Under the deck of a waffle baker, this part keeps the sheet from bending where a baking head stands on it. The deck is 1.2 mm stainless, its underside 42.8 mm above the counter, and it is held by folds at the front face and 248 mm behind it. The head presses on one spot 125.7 mm behind the front face, with up to 270 N when a cook leans on the handle. A bottom panel lies 32 mm below the deck. The space is dry but warm. With two heads to each baker, 4,000 are needed a year.

The load sits almost at mid-span, so this is a plain beam: 270 N over the 248 mm between the folds gives 16.7 Nm. A flat strip would need a lot of thickness, while a folded channel gets its depth from thin sheet.

I take 1.5 mm stainless 304, 50 mm wide and 14 mm deep, with the web against the deck for spot welds and the legs pointing down. Its second moment is 1,727 mm⁴, and the legs' edges lie 10.9 mm from the neutral axis. The stress there is 16,700 × 10.9 / 1,727 = 105 MPa, about half of yield, and the sag about 0.26 mm.

It runs from 5 to 243 mm behind the front face, close to both folds but clear of their radii. The 14 mm depth leaves 18 mm above the bottom panel. Laser and press brake make it with two bends and no holes.

CAD program (OpenSCAD, mm):

```openscad
// Deck stiffener, drawn upside down: z = 0 is the web's face against the deck,
// the legs point up, and y runs back from the front face.

$fn = 96;
eps = 0.01;

// width, depth, sheet
CHANNEL_W = 50;
CHANNEL_H = 14;
CHANNEL_T = 1.5;
DECK_CHANNEL = [5, 243];

// Rectangle standing on y = 0, with its two bottom corners rounded
module round_bottomed(w, h, r) {
    hull() {
        for (side = [-1, 1])
            translate([side * (w / 2 - r), r])
                circle(r = r);
        translate([-w / 2, r])
            square([w, h - r]);
    }
}

module channel(start, end) {
    length = end - start;
    translate([0, end, 0])
        rotate([90, 0, 0])
            linear_extrude(height = length)
                difference() {
                    round_bottomed(CHANNEL_W, CHANNEL_H, 2 * CHANNEL_T);
                    translate([0, CHANNEL_T])
                        round_bottomed(CHANNEL_W - 2 * CHANNEL_T, CHANNEL_H - CHANNEL_T + eps, CHANNEL_T);
                }
}

channel(DECK_CHANNEL[0], DECK_CHANNEL[1]);
```
